Design the lug that ends a palletizing robot's turn. It sits under the turning deck, a 25 mm steel plate, centred 279 mm from the slew axis. On the fixed base stands a stop bar, also centred at 279 mm, 95 mm long radially, with a rubber pad on each side. The pads' faces lie 31.5 mm either side of the bar's radial centre line, and cover the height from 2 to 30 mm below the deck.

The lug must meet either pad squarely when its own centre line is still 10 degrees short of the bar's. In a crash the bar bends, and I estimate up to 95 kN on the lug. Fixed switches reach up to 32 mm below the deck, and the turntable's edge is at radius 210 mm. The deck is of S235, and its straight front edge lies 330 mm from the slew axis, just beyond the lug. One per robot, 150 a year.

Contact comes 10 degrees early on either side, so each flank leans 10 degrees from the lug's centre line. That makes a wedge, about 18 mm wide at its inner end, 51 mm at the outer and 94 mm long. The pads then meet it flat instead of on an edge.

I cut it by plasma from 25.4 mm S355 plate. This depth covers 23 mm of the pad's height and passes 7 mm over the switches. The inner end stays 23 mm off the turntable.

It can't be welded to the deck all round with 8 mm fillets. The pads, whose edges are chamfered 2 mm, would meet the beads 4 mm before the flanks, and the outer end leaves only 3 mm of deck for its bead. So the upper edges of both flanks and of the outer end have 8 mm bevels at 45 degrees, with the welds laid in them and ground flush. The inner end gets an 8 mm fillet.

That makes about 260 mm of weld, of which I count 6 mm as throat. 95 kN puts 61 MPa of shear on it. Acting at the lower edge it also tilts the lug with 95 × 25.4 = 2.4 kN m, which adds up to about 185 MPa at the outer end of one flank, since the welds lie inside the lug's outline. Together that is about 195 MPa, where a weld on S235 may carry about 208, so the bar gives way before the lug does.

CAD program (CadQuery, mm):

```python
"""Stop lug."""

import math
import cadquery as cq

T19 = 19.05
T25 = 25.4
STOP_R = 279
STOP_L = 95.25
STOP_ANGLE = 170
STOP_T = T19
STOP_PAD = (90, 28, 22)
STOP_BEVEL = 8  # its welds are ground flush, clear of the pads and the deck's edge
SIDES = (-1, 1)


def make_stop_lug():
    """A wedge, whose flanks lie flat on the pads as they meet. The origin lies on the deck's underside, 279 mm from the slew axis, and x points away from that axis.
    Its flanks and outer end are bevelled for their welds; the inner end gets an 8 mm fillet."""
    c, s = math.cos(math.radians(-STOP_ANGLE)), math.sin(math.radians(-STOP_ANGLE))
    y = STOP_T / 2 + STOP_PAD[2]
    flank = [(x * c - y * s - STOP_R, x * s + y * c) for x in (side * STOP_L / 2 - STOP_R for side in SIDES)]
    return (
        cq.Workplane("XY")
        .polyline(flank + [(px, -py) for px, py in flank[::-1]])
        .close()
        .extrude(-T25)
        .faces(">Z")
        .edges("not <X")  # all upper edges but the inner end's
        .chamfer(STOP_BEVEL)
    )


result = make_stop_lug()
```
